A buoyancy block hangs under the floor of an underwater vehicle and carries most of the weight of a manipulator arm at its starboard bow.

Datum: z = 0 at the floor's underside, x forward and y to port from the vehicle's middle.

- Lift in sea water: at least 2.4 kg, at 300 m depth.
- Two downward thruster jets of 125 mm diameter, at (5, -150) and (5, 150), must pass freely.
- The arm's base begins at x = 236; the skid's side wall is at y = -247; the skid's floor is 185 mm below.
- Five 5 mm cables run forward against the floor, between y = -168 and -118, with their centres at z = -9. Aft of x = 15 they come in aslant from port at the same height, the nearest on the line from (-207, 189) to (15, -121).
- The floor has M6 clearance holes at (-15, 15), (192, -184) and (95, -70), with screws from above.
- The heads of other M6 screws, on 12 mm washers, stand 5 mm below the floor at (20, 62), (20, -62) and (147, -208).
- 40 a year.

The lift and the depth settle the material: pressure foam of 210 kg/m³, which gives 0.815 kg per litre in sea water. 2.4 kg needs about 3 litres. I rout the block from foam and paint it.

The plan shape is what remains between the two jets, the arm's base, the screw heads under the floor and the cables that come in from port; it clears the screws' washers by 4 mm and those cables by 13 mm. It runs from the middle of the floor to the starboard bow, and its edge stays at least 67 mm from the starboard jet's axis, 4.5 mm outside the jet. At 100 mm thick it holds about 3.4 litres and lifts about 2.7 kg.

A channel 58 mm wide and 17 mm deep in the top face lets the cables pass between foam and floor. Foam can't hold a thread, so three holes of 11 mm, 21 mm deep, take bonded M6 inserts. The corners are rounded for the cutter and to ease the flow.

The part in CadQuery (millimetres):

```python
"""Floor float."""

import cadquery as cq

BAR_INSERT = (11, 20)  # hole and length
FLOOR_FLOAT_T, FLOOR_FLOAT_SCREWS, CABLE_WAY = 100, [(-15, 15), (192, -184), (95, -70)], ((-170, -112), 17)
FLOOR_FLOAT_OUTLINE = [(-55, 52, 8), (-55, 5, 20), (-15, -52, 20), (32, -52, 10.5), (32, -80, 15), (72, -115, 20), (72, -198, 8), (208, -198, 8), (208, -125, 30), (138, -38, 60), (68, 52, 15)]  # clear of both jets
BASE_X = (250, 345)


def outline(corners):
    """A sketch through corners (x, y, radius), each rounded to its radius."""
    points = [(x, y) for x, y, _ in corners]
    sketch = cq.Sketch().polygon(points + points[:1])
    for x, y, radius in corners:
        sketch = sketch.reset().vertices(cq.selectors.NearestToPointSelector((x, y, 0))).fillet(radius)
    return sketch.reset()


def block(x, y, z):
    """A box between limits in x, y and z."""
    size = [abs(b - a) for a, b in (x, y, z)]
    return cq.Workplane("XY").box(*size, centered=False).translate((min(x), min(y), min(z)))


def make_floor_float():
    """Hangs under z = 0 beside the arm's base, and carries most of the arm's weight. The arm's cables run in its channel"""
    across, depth = CABLE_WAY
    screw_holes = (
        cq.Workplane("XY")
        .pushPoints(FLOOR_FLOAT_SCREWS)
        .circle(BAR_INSERT[0] / 2)
        .extrude(-(BAR_INSERT[1] + 1))
    )
    return (
        cq.Workplane("XY")
        .placeSketch(outline(FLOOR_FLOAT_OUTLINE))
        .extrude(-FLOOR_FLOAT_T)
        .cut(block((0, BASE_X[0]), across, (-depth, 0)))
        .cut(screw_holes)
    )


result = make_floor_float()
```
